A tool chest is lifted and towed by the crossbar of its steel handle, a 16 mm tube with 216 mm of straight length between its bends, and a bare tube cuts into the hand at 113 N. Design the soft cover for it, 100,000 a year, to be used with wet hands or gloves. With the handle pushed in, the tube's axis lies 38 mm from the chest's end, where fingers must still get behind the cover, and an open tray passes 25 mm above the axis.

Foam tube, extruded and sawn to length, needs no mould of its own and gives a soft, thick hold. An outside diameter of 26 mm spreads the load over the fingers and still leaves 38 - 13 = 25 mm behind the stowed grip for them. The open tray clears it by 12 mm while level, and by less when it droops under load.

The bore is 15 mm, 1 mm less than the tube, so the foam is stretched on and holds by its own squeeze, without glue. At 210 mm it covers nearly all of the straight part and stops 3 mm short of each bend, where it would wrinkle. That leaves ample room for a gloved hand.

The part in FreeCAD (millimetres):

```python
"""Grip."""

import FreeCAD as App
import Part
from FreeCAD import Vector

GRIP_D, GRIP_L, GRIP_BORE = 26, 210, 15

origin = Vector(0, 0, 0)
y_axis = Vector(0, 1, 0)

half = Part.makeCylinder(GRIP_D / 2, GRIP_L / 2, origin, y_axis).cut(
    Part.makeCylinder(GRIP_BORE / 2, GRIP_L / 2, origin, y_axis)
)
result = half.fuse(half.mirror(origin, y_axis))

Part.show(result)
```
